A wire feeder rides behind a welding robot's elbow and needs something to stand on. Distances are from the rear face of the upright steel plate that must carry it, and sideways from the middle of the plate's 50 mm cable hole.

- Feeder: 4.2 kg, foot from 86 to 231 mm back, from −66 to +70 mm sideways. It stands on a 4 mm insulating pad that is 5 mm larger all round.
- Its three M6 × 20 screws are at (101, 55), (211, 55) and (101, −55). Washer, foot and pad take 12 mm of their length.
- The upright plate reaches from about −66 to +228 mm sideways at this level. Over the motor it ends 10.5 mm below the pad's underside.
- A motor lies below; its top can come within 12 mm of the pad's underside.
- The robot moves it in every attitude, at up to 2 g.

Build 50 a year.

A flat shelf of 8 mm S235, laser-cut and welded to the upright plate, fits the 12 mm gap and leaves 4 mm over the motor. The screws have 8 mm left after washer, foot and pad, which just fills the threads here, so nothing sticks out toward the motor.

The shelf carries the whole pad: 156 mm wide, from −72 to +84 mm, and 251 mm long. Over the first 40 mm it narrows to 72 mm at the weld, which so lies well within the sides of the upright plate. Below the shelf, though, only 2.5 mm of that plate are left, too little for a common fillet. So the root's lower edge is ground to a bevel of 4 mm at 45°, and its weld is kept flush with the underside; a fillet goes on top.

That root is the weakest section. The feeder at about 160 mm and the shelf's own 2.3 kg give 10 N m, or 20 N m at 2 g. Divided by 72 × 8² / 6 = 768 mm³, that is 26 MPa.

The threads are tapped and the piece is tumbled before it is welded and painted.

The part in CadQuery (millimetres):

```python
"""Feeder shelf. x runs forward to the upright plate, whose rear face is at x = 101; y is sideways from the middle of its cable hole; the underside is z = 0."""

import cadquery as cq

HEAD_ENDS = (107, 193)
ELBOW_PLATE_T = 6
SHELF_X = -150
SHELF_WIDE = (-72, 84)
SHELF_T = 8
ROOT_BEVEL = 4  # at 45 degrees, for a weld flush with the underside: the upright plate ends 2.5 below it
FEEDER_SCREWS = [(-110, 55), (0, 55), (0, -55)]

root = HEAD_ENDS[0] - ELBOW_PLATE_T
outline = [
    (root, -36),
    (root, 36),
    (root - 40, SHELF_WIDE[1]),
    (SHELF_X, SHELF_WIDE[1]),
    (SHELF_X, SHELF_WIDE[0]),
    (root - 40, SHELF_WIDE[0]),
]

shelf = (
    cq.Workplane("XY")
    .polyline(outline)
    .close()
    .extrude(SHELF_T)
    .faces(">Z")
    .workplane(origin=(0, 0, SHELF_T))
    .pushPoints(FEEDER_SCREWS)
    .hole(6)
    .faces(">X")
    .edges("<Z")
    .chamfer(ROOT_BEVEL)
)

result = shelf
```
